This part holds the tilt bearings at the foot of a camera arm. Datum: the tilt axis at the housing's camera-side end, z running outward.

- **Bearings:** two sealed ball bearings, 35 x 44 x 5, with their outer faces at z = 0 and 62. A 37 mm spacer tube turns between their inner rings. Nothing fixed may touch the inner rings, which are 38.5 mm across.
- **Arm:** an aluminium leg comes down from above at z = 8 to 48. Its end is hollowed to a 50 mm cylinder, and it is joined on for good.
- **Motor pin:** two round spacers, 10 mm across, point at the axis from the front, at 90° to the leg, at z = 31 and 51. Their ends stand 24.2 mm from the axis. An M5 screw through each reaches in to 19.2 mm. The gear mesh pushes them sideways. The motor bracket, clamped on the pin, rests its nose on this part's outside at z = 2 to 3.5, 25 mm from the axis and 27° up from the pin. That sets the gears' centre distance, so no weld may reach there.

At double load the bearings carry 600 N and 440 N. 100 a year, outdoors.

A turned sleeve in 6061-T6 welds to the leg and takes its 50 mm hollow directly. It is 62 mm long, so both bearings end flush.

The bore is 37.6 mm, which clears the turning spacer tube by 0.3 mm all round and leaves a 6.2 mm wall for the screws. Each bearing presses into a 43.98 mm seat, 5 mm deep. Behind it the bore opens to 41 mm for another 0.5 mm, so the shoulder meets the outer ring only. The wall over the seats is just 3 mm and the weld starts 3 mm from one of them, so the seats are finished after welding.

For the pin, two M5 holes go right through the wall. Each starts in a 10 mm flat-bottomed seat, 0.8 mm deep, which holds the spacer against the side push that screw friction alone might not. That leaves 5 mm of engaged thread in softened metal, so the screws need a modest torque.

The part in CadQuery (millimetres):

```python
"""Medium tilt housing."""

import cadquery as cq

EDGE = 0.5
BEARING_D, BEARING_W = 44, 5  # ball bearing 6707, 35 x 44 x 5
SEAT_D = BEARING_D - 0.02  # N7
HOUSING_D, HOUSING_BORE = 50, 37.6
SHOULDER_BORE, SHOULDER_RELIEF = 41, 0.5  # so that a shoulder touches the outer ring only
PIN_SPACER_D = 10
FIRST_PIN_SCREW = 31  # its spacer is the seat of the motor bracket
SHORT_PIN_SCREWS = (FIRST_PIN_SCREW, 51)
HOUSING_SPOT = 0.8
MEDIUM_HOUSING_L = 62

length = MEDIUM_HOUSING_L
screws = [(0, z) for z in SHORT_PIN_SCREWS]

part = cq.Workplane("XY").circle(HOUSING_D / 2).circle(HOUSING_BORE / 2).extrude(length)
for end in (">Z", "<Z"):
    part = (
        part.faces(end)
        .workplane(origin=(0, 0, 0))
        .cboreHole(SHOULDER_BORE, SEAT_D, BEARING_W, depth=BEARING_W + SHOULDER_RELIEF)
    )
part = part.faces("<Z or >Z").edges().chamfer(EDGE)

screw_holes = (
    cq.Workplane("YZ")
    .workplane(offset=HOUSING_D / 4)
    .pushPoints(screws)
    .circle(5 / 2)  # M5
    .extrude(HOUSING_D / 2)
)
spots = (
    cq.Workplane("YZ")
    .workplane(offset=HOUSING_D / 2 - HOUSING_SPOT)
    .pushPoints(screws)
    .circle(PIN_SPACER_D / 2)
    .extrude(HOUSING_D / 4)
)

result = part.cut(screw_holes).cut(spots)
```
